Stub axle on the crank side of a hand-wound cable drum. Datum: the drum flange's outer face, z outward, in mm.

- Drum: four M4 × 16 screws on a 24.5 radius, with 3 of drum flange and an 8 thick tapped bar end behind.
- Plastic bush: bore 30, from z 6 to 18.5.
- Wave washer, 39.6 × 33.2 × 0.5, works between the axle and the bush at a height of 1.9. It must stay centred and never be pressed flat.
- Crank disc: bears at z 27.5, held by four M3 × 10 screws on a 10.5 radius through 3 of plastic. A skirt of 30.2 bore reaches 5 back from there.
- The handle takes 100 N, 56 off the axis and 29 beyond the disc's seat.
- Spray, salt and sand. 1,500 a year.

A plastic bush in salt spray wants a hard, smooth journal that does not rust. I turn the axle in 6061-T6 and hard anodise it.

The drum end is a flange, 58 mm across and 4.1 thick, with four clearance holes. The washer needs 1.9 mm below z 6, which is what sets the flange's thickness. A step 32.9 mm across rises 1.2 mm above the flange. It centres the washer, and it meets the bush before the gap can close on the washer, which at 0.5 mm thick stays sprung.

The journal is 29.76 mm across and runs to z 27.5, where the disc sits. The handle's torque is 100 × 0.056 = 5.6 N m. If friction did not help, each M3 screw would carry 5,600 / (4 × 10.5) = 133 N sideways from the torque and 100 / 4 = 25 N from the push itself, so up to 158 N where the two line up. Tipping adds up to about 66 N of pull. The threads are 8 mm deep. A 14 mm bore runs right through and leaves 2 mm beside them.

The part in build123d (millimetres):

```python
"""Crank axle."""

import math
from build123d import *

M4_CLEAR = 4.5
REEL_W = 246
JOURNAL_D = 30
WAVE_BORE = 33.2
DRUM_W = 202
DRUM_T = 3
TIE_R = 24.5
AXLE_FLANGE_D = 58
AXLE_FLANGE_T = 4.1
AXLE_BORE = 14
DISC_T = 10
DISC_WALL = 3
DISC_GAP = 1.5
DISC_SCREW_R = 10.5
SLIP_PIN_R = 10.5
SLIP_PIN_HOLE = 3.5


def sin(degrees):
    return math.sin(math.radians(degrees))


def cos(degrees):
    return math.cos(math.radians(degrees))


def tan(degrees):
    return math.tan(math.radians(degrees))


def polar(r, degrees):
    return r * cos(degrees), r * sin(degrees)


def outline(points, plane=Plane.XY):
    """A face through points (u, v); a point (u, v, radius) is reached by an arc, clockwise if the radius is positive."""
    edges = []
    for a, b in zip(points, [*points[1:], points[0]]):
        p, q = Vector(*a[:2]), Vector(*b[:2])
        if len(b) == 3:
            half = (q - p).length / 2
            bulge = math.copysign(abs(b[2]) - math.sqrt(max(b[2] ** 2 - half**2, 0)), b[2])
            edges.append(Edge.make_three_point_arc(p, (p + q) / 2 + Vector(p.Y - q.Y, q.X - p.X).normalized() * bulge, q))
        elif (q - p).length > 1e-9:
            edges.append(Edge.make_line(p, q))
    return plane * Face(Wire(edges))


def half_section(points):
    """The half section of a round piece, from points (radius, z)."""
    return outline(points, Plane.XZ)


def drilled(hole):
    """What a drill leaves: a hole {at, along, d, depth} to its full diameter's depth, with the drill's point. Threads are plain, at their major diameter."""
    r, major, deep = hole["d"] / 2, hole.get("tap", hole["d"]) / 2, hole["depth"]
    thread = [(major, -0.5), (major, hole["tap_depth"]), (r, hole["tap_depth"])] if "tap" in hole else [(r, -0.5)]
    return Plane(origin=hole["at"], z_dir=hole["along"]) * Solid.revolve(half_section([(0, -0.5), *thread, (r, deep), (0, deep + r / tan(59))]), 360, Axis.Z)


def hole(at, along, d, depth, **tapping):
    return {"at": tuple(at), "along": tuple(along), "d": d, "depth": depth, **tapping}


def turned(outside, inside):
    """The half section between an outer and an inner contour that start at the same end."""
    back = [(*a[:2], *(-r for r in b[2:])) for a, b in zip(inside, [*inside[1:], ()])]
    return half_section([*outside, *back[::-1]])


def tie_places():
    return [polar(TIE_R, 45 + 90 * k) for k in range(4)]


def axle_contours(crank):
    """Z runs outward from the drum's flange."""
    end = REEL_W / 2 - DRUM_W / 2 - DRUM_T + (DISC_GAP + DISC_T - DISC_WALL if crank else -3)
    r, pilot, step = JOURNAL_D / 2 - 0.12, WAVE_BORE / 2 - 0.15, AXLE_FLANGE_T + 1.2  # the step centres the wave washer and keeps it from being pressed flat
    outside = [(r - 0.6, end), (r, end - 0.6), (r, step), (pilot, step), (pilot, AXLE_FLANGE_T), (AXLE_FLANGE_D / 2 - 0.4, AXLE_FLANGE_T), (AXLE_FLANGE_D / 2, AXLE_FLANGE_T - 0.4), (AXLE_FLANGE_D / 2, 0)]
    return outside, [(AXLE_BORE / 2, end), (AXLE_BORE / 2, 0)]


def disc_screws():
    return [polar(DISC_SCREW_R, 45 + 90 * k) for k in range(4)]


def axle_holes(crank):
    end = axle_contours(crank)[0][0][1]
    outer = [hole((x, y, end), (0, 0, -1), 2.5, 10, tap=3, tap_depth=8) for x, y in disc_screws()] if crank else [hole((SLIP_PIN_R, 0, end), (0, 0, -1), SLIP_PIN_HOLE, 7)]
    return [hole((x, y, 0), (0, 0, 1), M4_CLEAR, AXLE_FLANGE_T + 0.5) for x, y in tie_places()] + outer


crank = True

with BuildPart() as axle:
    revolve(turned(*axle_contours(crank)), Axis.Z)
    add([drilled(h) for h in axle_holes(crank)], mode=Mode.SUBTRACT)

result = axle.part
```
